A spring-loaded plunger in a tap changer carries a contact roller. Its current has to leave by a flexible braid, and its travel has to be limited to 3 mm. One small upright piece should do both.

Measure from the plunger's axis, which is level. The plunger is 17.9 mm across, slides in an 18 mm bore, and has an 8 mm hole straight through it from top to bottom. The insulating carrier round it reaches 15 mm above the axis. Over the hole it has a slot 8.2 mm wide and 11.04 mm long, in line with the travel. The braid has 35 mm² of copper strands in PTFE insulation and arrives from above. Similar pieces stand 23 mm to either side.

Load: 104 A steadily, 1.4 kA for 2 s, and 63 N from the spring against the slot's end. It works in sooty oil. Yearly need: 360.

The lower part is a plain 8.04 mm pin. It presses into the plunger's 8 mm hole, which holds it and makes the electrical joint. In the 11.04 mm slot it leaves exactly 3 mm of travel, and the slot's sides keep the plunger from turning. Its foot stops 7 mm below the axis, 2 mm inside the plunger, so it can't scrape the bore.

At 16 mm above the axis, just clear of the carrier, it widens to a 12 mm barrel. The 8.3 mm bore, 18 mm deep, has 54 mm² for 35 mm² of strands. They are welded in at its foot, and the flared mouth is crimped on the insulation.

The pin carries 104/50 = 2.1 A/mm². Against the stop it bends by at most 63 N × 6 mm / 50 mm³ = 8 MPa.

CuCr1Zr conducts, yet is hard enough for a press fit and a stop. Every surface is round, so it is turned from rod, drilled and silver-plated.

The part in FreeCAD (millimetres):

```python
"""Contact post."""

import FreeCAD as App
import Part
from FreeCAD import Vector

POST_D = 8
POST_L = 28
MAIN_BARREL = dict(bore=8.3, outside=12, length=18)
PRESS = 0.02


def turned(profile):
    """A profile of (r, z), revolved about z."""
    points = [Vector(r, 0, z) for r, z in profile]
    face = Part.Face(Part.makePolygon(points + points[:1]))
    return face.revolve(Vector(0, 0, 0), Vector(0, 0, 1), 360)


def barrel_post(bore, outside, length):
    """Pressed into a plunger. The origin lies at its foot, 7 below the plunger's axis. The braid's strands are welded in the foot of its barrel, and the bell mouth is crimped on the insulation."""
    r, top = POST_D / 2 + PRESS, POST_L + length
    return turned([
        (0, 0),
        (r - 0.3, 0),
        (r, 1),
        (r, POST_L - 5),
        (outside / 2, POST_L - 3),
        (outside / 2, top),
        (bore / 2 + 0.5, top),
        (bore / 2, top - 0.5),
        (bore / 2, POST_L),
        (0, POST_L - 0.3 * bore),
    ])


result = barrel_post(**MAIN_BARREL)
Part.show(result)
```
